Rear housing for a four-pole DIN rail contactor, 300,000 a year, used at -25 to 55 °C. Millimetres, from the middle of the rail face: x right, y up, z forward.

- Rail: 35 wide, 7.5 or 15 deep, lips 1 to 1.5 thick. Width: 36 at most.
- Latch: 10.6 wide, wings 13.4 across, behind the lower lip. It slides 3, then must stop against 60 N.
- Poles: x ±5 and ±13, 400 V, 6 kV impulse.
- Clamps: 6.4 wide, y ±31.5, 1 N m. Wires to 10 mm² enter from the ends and press on bar backs at z 9.25.
- Bars' inner ends: 5 wide, y ±14.5, backs at z 4.75 (inner poles) and 13.75 (outer).
- Coil wires, 2.5 mm²: x 0, z 27.4.
- Contact carrier: rests at z 2. Barbed, slotted deck: z 23. Cover: z 35.5. Rivets, 3 thick: y ±25.

This housing grips the rail and keeps four 400 V circuits apart. It is moulded in flame-retardant glass-filled polyamide, with end slides for the wire funnels and side slides for the hooks.

The recess is 35.5 mm high, 0.5 mm more than the rail. Two fixed hooks leave a 1.6 mm slot for the upper lip. The foot ends 7 mm behind the rail face, so it clears the plate behind a 7.5 mm rail.

Two stops end the latch's travel. In shear they take 60 / (2 × 2.6 × 4) = 2.9 MPa.

Walls, 1.4 mm thick at the floor, give each pole its own channel. Between inner and outer screws they rise 2 mm into the deck, which lengthens the path from head to head.

Notched seats carry the bars. The funnels narrow to 4.4 × 4.6 mm. Their roof stands 0.15 mm in front of the bars' backs, so no plastic sits in the clamp.

CAD program (CadQuery, mm):

```python
"""Base."""

import cadquery as cq

WIDTH = 35.8
HEIGHT = 85
FOOT = 7
SEAM = 35.5
WALL, COVER_WALL, SKIN, RIB, DRAFT = 1.3, 1.85, 1.5, 1.2, 0.5
COVE, ROOT = 0.6, 0.35  # inside radii of open shells, and among ribs
LAP, RIM, LAP_T, SIDE_LAP, END_LAP = 4, 0.9, 0.85, 59, 15.6  # the cover laps into the base beside the coil circuit
RECESS, LIP_SLOT, HOOK_Y, HOOK_W = 35.5, 1.6, 14.6, 2.5  # DIN foot for rail IEC 60715, 35 x 7.5 or 35 x 15
FOOT_TOP, FOOT_END, FOOT_X, FOOT_Y, FOOT_KNEE, FOOT_LOW, LEDGE, STEP_Y, CORING_Y, END_RISE = 18.7, 36, 12.3, -27.3, 22, 4, 5, 26, 39.1, 1
INNER = 5
OUTER = 13
SCREW_Y = 31.5
RIVET_Y = 25
MOUTH, COIL_THROAT, COIL_MOUTH = (7.2, 17, 10), (3, 3.8, 27.4), (7.4, 8, 28)  # wide, deep, Z of the middle
THROAT_Y, THROAT = 37.1, (4.4, 4.6, 7.1)  # for 10 mm2; its roof stands back from the bar's clamping face
RIVET_D = 3
RIVET_SEAT = 4.9
RIVET_BACK = 3.5
RIVET_BOSS = 5.7
MARK_Y = 40
MARK_Z = 23
CATCH_X, CATCH_Z, CATCH_W, CATCH_H = 13.5, 27.5, 5, 4
LATCH_W = 10.6
LATCH_FACE = -1.8
LATCH_TIP = -15.3
LATCH_PULL = 3
LATCH_ROOM = -19
POST_TOP = -30.5
POST_END = -34
POST_H = 4.4
POST_LOW = 1.8
WING_TOP = -17.6
WING_T = 1.3
WAVE_W = 4
STRIP = 1.5
BAR_W = 5
TONGUE_W = 4
BAR_Z = 10
CRANK = 4.5
BAR_IN = 7.1
BAR_OUT = 36.2
SEAT_Y = 14.5
CARRIER_BACK = 2
CARRIER_TOP = 16
CARRIER_T = 4
DIVIDER_T = 1.4
DIVIDER_X = (INNER + OUTER) / 2
DECK = 23
CREST = 2
CREST_L = 9
SPRING_SEAT = 0.4
CAGE_W = 6.4
MAIN_CAGE = (3.5, 0.6, 6, 4.5, STRIP)
POCKET_Y = MAIN_CAGE[2] / 2 + 0.2
RETURN_SPRING = (0.6, 12, 3, 22.2, DECK + SPRING_SEAT - CARRIER_TOP)  # 3.8 N, 1.1 N more than both NC springs
ENDS, POLES, MIDDLE = (1, -1), (-OUTER, -INNER, INNER, OUTER), [(0, 0)]
TERMINALS = [(x, end) for x in POLES for end in ENDS]


def pair(x, y):
    return [(x, y), (-x, -y)]


def four(x, y):
    return pair(x, y) + pair(-x, y)


def poles(y):
    return [(x, end * y) for x, end in TERMINALS]


def facing(places, z0, z1):
    """The places on a workplane at z0 that faces z1."""
    up = 1 if z1 > z0 else -1
    return cq.Workplane(cq.Plane((0, 0, z0), (1, 0, 0), (0, 0, up))).pushPoints([(x, up * y) for x, y in places])


def block(places, w, h, z0, z1, r=0, draft=DRAFT):
    """A pad or pocket, w x h at z0, that narrows by the draft toward z1."""
    outline = cq.Sketch().rect(w, h)
    if r:
        outline = outline.vertices().fillet(r)
    return facing(places, z0, z1).placeSketch(outline).extrude(abs(z1 - z0), taper=draft)


def peg(places, d, z0, z1, draft=0):
    """A round boss or hole, d across at z0."""
    return facing(places, z0, z1).circle(d / 2).extrude(abs(z1 - z0), taper=draft)


def trim(piece, origin, normal):
    """Keeps what lies on the normal's side of a slope."""
    return piece.intersect(cq.Workplane(cq.Plane(origin, (1, 0, 0), normal)).rect(100, 100).extrude(100))


def coves(piece, where, r=COVE):
    """Rounds the inside corners whose middle lies there."""
    solid = piece.solids().val()

    def is_inside_corner(edge):
        if not where(*edge.Center().toTuple()):
            return False
        faces = edge.ancestors(solid, "Face").Faces()
        if len(faces) != 2:
            return False
        middle = edge.positionAt(0.5)
        a, b = [face.normalAt(middle) for face in faces]
        return solid.isInside(middle + (a - b) * 0.05)  # behind one face and in front of the other

    return piece.edges().filter(is_inside_corner).fillet(r)


def end_openings():
    """Wire funnels, coil entry, catch windows and a notch in the rim at the top end; the bottom end is the same."""
    def across(y):
        return cq.Workplane("XZ", origin=(0, y, 0))

    outer_y = HEIGHT / 2 + 0.5
    cores = across(outer_y).pushPoints([(side * CATCH_X, CATCH_Z - CATCH_H / 2) for side in ENDS]).rect(CATCH_W, CATCH_H).extrude(2.2)
    cores = cores.union(across(outer_y).moveTo(-CATCH_X - 0.4, SEAM).rect(CATCH_W, 5).extrude(2.2))
    for x, throat_y, throat, mouth in [(x, THROAT_Y, THROAT, MOUTH) for x in POLES] + [(0, HEIGHT / 2 - WALL, COIL_THROAT, COIL_MOUTH)]:
        funnel = (
            across(throat_y)
            .moveTo(x, throat[2])
            .rect(*throat[:2])
            .workplane(offset=throat_y - outer_y)
            .moveTo(x, mouth[2])
            .rect(*mouth[:2])
            .loft()
        )
        cores = cores.union(funnel).union(across(throat_y).moveTo(x, throat[2]).rect(*throat[:2]).extrude(1.1 if x else 0.4))
    return cores


def latch_grooves():
    return (
        cq.Workplane(cq.Plane((0, -FOOT_END - 1, 0), (1, 0, 0), (0, 1, 0)))
        .pushPoints([(side * (LATCH_W / 2 + 0.7), WING_T / 2 - LATCH_FACE) for side in ENDS])
        .rect(2.2, WING_T + 0.6)
        .extrude(20, taper=DRAFT)
    )


def hook_slot():
    """The slope at its root wedges the rail's lip against the floor."""
    return (
        cq.Workplane("YZ")
        .polyline([(HOOK_Y - 0.5, 0), (HOOK_Y - 0.5, -5.5), (RECESS / 2 - 1.4, -LIP_SLOT), (RECESS / 2 - 0.35, -LIP_SLOT), (RECESS / 2, -0.8), (RECESS / 2, 0)])
        .close()
        .extrude(WIDTH, both=True)
    )


def laps(play=0):
    """Places and sizes of the cover's tongues, or of the rebates that take them."""
    inset = COVER_WALL - LAP_T / 2
    return [(pair(WIDTH / 2 - inset, 0), LAP_T + play, SIDE_LAP + 2 * play), (pair(0, HEIGHT / 2 - inset), END_LAP + 2 * play, LAP_T + play)]


inside = WIDTH - 2 * WALL - 0.6
profile = (  # the two feet, and the back that rises beyond them
    cq.Workplane("YZ")
    .polyline([(-HEIGHT, SEAM), (-HEIGHT / 2, END_RISE), (-FOOT_END, 0), (0.3 - FOOT_END, -FOOT), (-FOOT_TOP - 0.2, -FOOT), (-FOOT_TOP, 0), (HOOK_Y - 0.1, 0),
               (HOOK_Y + 0.1, -FOOT), (FOOT_KNEE, -FOOT), (FOOT_END - 0.7, -FOOT_LOW), (FOOT_END - 0.5, 0), (HEIGHT / 2, END_RISE), (HEIGHT, SEAM)])
    .close()
    .extrude(WIDTH, both=True)
)
base = (
    block(MIDDLE, WIDTH, HEIGHT, SEAM, -FOOT)
    .intersect(profile)
    .cut(block(MIDDLE, inside + 2 * (WALL - HOOK_W), RECESS + 0.2, -FOOT, 0))
    .cut(hook_slot())
    .cut(block([(0, RECESS / 2 + WALL + 10)], inside, 20, -FOOT, 0, r=0.8))
    .cut(block([(side * FOOT_X, FOOT_Y) for side in ENDS], 8, 14.4, -FOOT, 0, r=1))
)
base = coves(base, lambda x, y, z: abs(z) < 0.1 and RECESS / 2 + 0.5 < abs(y) < FOOT_END - 1)
post = trim(block([(0, (POST_TOP + POST_END) / 2)], 3, POST_TOP - POST_END, 0, -POST_H), (0, POST_TOP, -POST_LOW), (0, -1, 1))
base = (
    base
    .cut(block([(0, STEP_Y + 7.6)], inside - 2 * COVE - 0.2, 15.2, 0, 0.4))  # steps in the floors of the feet
    .cut(block([(side * FOOT_X, -STEP_Y - 3.8) for side in ENDS], 7.8 - 2 * COVE, 8, 0, 0.4, r=0.5))
    .union(block([(side * FOOT_X, -RECESS / 2 - 0.8) for side in ENDS], 6.4, 1.6, 0, -2))  # ledges under the rail
    .union(block([(0, WING_TOP - 1.3)], 16, 1.6, 0, -LEDGE))
    .cut(block([(0, FOOT_Y)], LATCH_W + 0.5, 21, -FOOT, 0))
    .cut(latch_grooves())
    .cut(block([(0, (POST_TOP - STEP_Y) / 2)], WAVE_W + 0.8, -POST_TOP - STEP_Y, 0, 0.4))  # room for the spring's foot
    .union(block([(side * (LATCH_W / 2 - 0.5), LATCH_ROOM - LATCH_PULL - 2) for side in ENDS], 2.6, 4, 0, -RIB))  # stops that end the latch's pull
    .union(post)  # post, with a ramp for the latch's cross bar
    .union(block([(0, POST_TOP - 0.5)], 4.4, 1, 0, -POST_LOW))
)

# Pole channels
base = base.cut(block(MIDDLE, WIDTH - 2 * WALL, HEIGHT - 2 * WALL, SEAM, SKIN))
for lap in laps(2 * (COVER_WALL - LAP_T - RIM)):
    base = base.cut(block(*lap, SEAM, SEAM - LAP - 0.1))
divider = [(x, end * (CARRIER_T / 2 + 0.15 + 17)) for x in (-DIVIDER_X, 0, DIVIDER_X) for end in ENDS]
base = (
    base
    .cut(block([(WIDTH / 2 - WALL - 0.2, 0)], 1, 5, SEAM, DECK - 1))  # room for the deck's gate
    .union(block(pair(0, SCREW_Y + POCKET_Y + 3.5), WIDTH - 1.8, 7, SKIN, DECK))
    .union(block(divider, DIVIDER_T, 34, SKIN, DECK))
    .union(block(four(DIVIDER_X, SCREW_Y), DIVIDER_T, CREST_L, SKIN, DECK + CREST))  # crests between the screw heads, which enter the deck
    .cut(block(MIDDLE, 3, RETURN_SPRING[1] + 1.4, DECK, CARRIER_TOP - 1.5))
    .union(block(pair(0, SCREW_Y), 2 * INNER - CAGE_W - 0.3, 11, SKIN, DECK))
    .cut(block(poles(BAR_OUT - 1), TONGUE_W + 0.8, 2.5, DECK, SKIN))  # grooves for the bars' ends and the cages' guards
    .union(block(pair(0, SCREW_Y - POCKET_Y - RIB / 2), WIDTH - 1.8, RIB, SKIN, BAR_Z - STRIP / 2))  # wire stops, on which the bars lie
)
seats = ((DIVIDER_X / 2, INNER, DIVIDER_X - 0.2, BAR_Z - CRANK), (OUTER, OUTER, 7.8, BAR_Z + CRANK))
for x, _, w, z in seats:
    base = base.union(block(four(x, SEAT_Y), w, RIB, SKIN, z + STRIP / 2))
base = coves(base, lambda x, y, z: abs(z - SKIN) < 0.1 or abs(y) > BAR_IN and SKIN < z < SEAM - LAP - 1 and abs(z - DECK) > 0.1, ROOT)
for _, x, _, z in seats:
    base = base.cut(block(four(x, SEAT_Y), BAR_W + 0.2, 2, z + STRIP / 2, z - STRIP / 2))
base = base.union(block(pair(DIVIDER_X, 0), RIB, CARRIER_T + 1, SKIN, CARRIER_BACK))  # rest stops of the carrier

# coring in front of the funnels
coring = trim(block([(x, CORING_Y + 0.1) for x in POLES], 6.8, 3.7, DECK, 8, r=COVE), (0, THROAT_Y, BAR_Z + 1.4), (0, -1.5, 1))
base = base.cut(coring).cut(coring.mirror("XZ"))
# coring behind them
for end, pockets in ((1, [(-DIVIDER_X / 2, 7.8), (DIVIDER_X / 2, 7.8), (OUTER, 6.8)]), (-1, [(-OUTER, 6.8), (0, 16.8), (OUTER, 6.8)])):
    for x, w in pockets:
        base = base.cut(trim(block([(x, end * CORING_Y)], w, 4, 0, 5), (0, end * THROAT_Y, 3.5), (0, -end * 0.55, -1)))
openings = end_openings()
base = (
    base
    .cut(block([(0.5 - OUTER, CORING_Y + 0.8)], 7, 2.4, 0, 1.3))
    .cut(block([(0, -HEIGHT / 2)], 16.6, 4, 0, END_RISE + 0.2))
    .cut(block([(0, LATCH_TIP + 1)], 4.6, 2.6, 0, 0.2))
    .cut(openings)
    .cut(openings.rotate((0, 0, 0), (0, 0, 1), 180))
)

base = base.union(peg(pair(0, RIVET_Y), 7, SKIN, RIVET_BACK + SKIN, draft=DRAFT))
base = base.union(peg(pair(0, RIVET_Y), RIVET_BOSS, SKIN, SEAM, draft=DRAFT))
base = coves(base, lambda x, y, z: abs(x) < RIB and SEAT_Y + RIB < abs(y) < RIVET_Y and BAR_Z < z < DECK - 1, ROOT)
base = base.union(peg([(0, RIVET_Y)], 6.6, 0.5, -1))
base = base.cut(peg(pair(0, RIVET_Y), RIVET_SEAT, -1, RIVET_BACK, DRAFT))
for z in (RIVET_BACK, SEAM):
    base = base.cut(peg(pair(0, RIVET_Y), RIVET_D + 0.45, z, (RIVET_BACK + SEAM) / 2, DRAFT))
base = base.cut(peg(MIDDLE, 3, 0, 0.2))
marks = (  # ring marks on the side
    cq.Workplane("YZ", origin=(0.3 - WIDTH / 2, 0, 0))
    .pushPoints([(end * MARK_Y, MARK_Z) for end in ENDS])
    .circle(1.9)
    .circle(1.1)
    .extrude(-1)
)
base = base.cut(marks)

result = base
```
